- Clamps one corner of a titanium cryogenic stage to a cold plate with about 50 N, and must stay in the stage when undone.
- Heights count from the joint between stage and plate.
- The stage's hole, from the top: 2.1 mm bore from 7.2 down to a seat at 2.7; M1.6 thread from 2.7 to 1.5; 1.8 mm clearance down to 0.
- The plate has an M1.6 thread and accepts 1.3 mm of screw.
- A slider passes at 7.9, so the undone screw must stay below the stage's top and also clear the joint.
- Driven from above, through the bore.
- Vacuum, 1.4 to 400 K, strong magnetic field.
- Four per stage, 1,200 a year.

The thread must pass through the stage's own thread and then let go of it, so it sits only at the tip. It is 1.4 mm long, below a 1.1 mm neck that turns freely in the 1.25 mm core of the web. At 4 mm under the head, the screw reaches 1.3 mm into the plate. Undone, its thread parks in the web, with the tip 1.3 mm above the joint and the head's top at 6.4 mm. The driver alone does not park it: the thread leaves the plate 0.1 mm before it meets the web, so with the stage lifted off, the tip is pushed up while the driver turns on.

Beryllium copper is strong and non-magnetic, and does not gall in titanium as titanium would. It also shrinks more than the stage, so the joint tightens as it cools. Warmed, it slackens: from 20 °C to 400 K the screw outgrows the stage by 8.4 µm/(m K) x 107 K x 2.7 mm = 2.4 µm, while 50 N stretches the neck by only 1.1 µm. Tightened to 50 N, the joint is therefore slack at 400 K. So the screw is tightened to 165 N at room temperature: the warmth takes at most 115 N, and 50 N stay. A torque driver does it, at about 0.2 x 165 N x 1.6 mm = 53 N mm. As friction varies, the setting is trimmed on a trial joint over a load cell, and then goes into the stage's mounting instructions. The neck is the weakest section: 165 N over 0.95 mm² is 174 MPa, and the cold adds at most 230 MPa. The torque adds at most 203 MPa of shear, which makes an equivalent stress of about 540 MPa. Age-hardened beryllium copper yields at about 1100 MPa.

The screw is turned. Its 1.95 mm head fits the bore and has a 0.35 mm slot, 0.5 mm deep.

The part in FreeCAD (millimetres):

```python
"""Mounting screw. Captive M1.6, parked in the stage's threaded web. Run through it, it turns freely on its neck and clamps the stage down.
Tightened to 165 N at room temperature, so that 50 N stay at 400 K.
Heights count from the head's underside, which lies 2.7 above the joint when clamped; the tip points down."""

import FreeCAD as App
import Part
from FreeCAD import Vector

M1_6 = (1.6, 0.35)
MOUNT_L, MOUNT_THREAD_L, MOUNT_NECK_D, MOUNT_CHAMFER = 4, 1.4, 1.1, 0.2  # M1.6 screws that enter the plate below by 1.3
MOUNT_HEAD_D, MOUNT_HEAD_H = 1.95, 1.1
SLOT_W = 0.35
SLOT_DEPTH = 0.5

thread = Part.makeCylinder(M1_6[0] / 2, MOUNT_THREAD_L, Vector(0, 0, -MOUNT_L))
thread = thread.makeChamfer(MOUNT_CHAMFER, [e for e in thread.Edges if isinstance(e.Curve, Part.Circle)])
neck = Part.makeCylinder(MOUNT_NECK_D / 2, MOUNT_L - MOUNT_THREAD_L, Vector(0, 0, MOUNT_THREAD_L - MOUNT_L))
head = Part.makeCylinder(MOUNT_HEAD_D / 2, MOUNT_HEAD_H)
screw = thread.multiFuse([neck, head]).removeSplitter()

# The slot runs out past both sides of the head
slot = Part.makeBox(2 * MOUNT_HEAD_D, SLOT_W, 2 * SLOT_DEPTH,
                    Vector(-MOUNT_HEAD_D, -SLOT_W / 2, MOUNT_HEAD_H - SLOT_DEPTH))

result = screw.cut(slot)
Part.show(result)
```
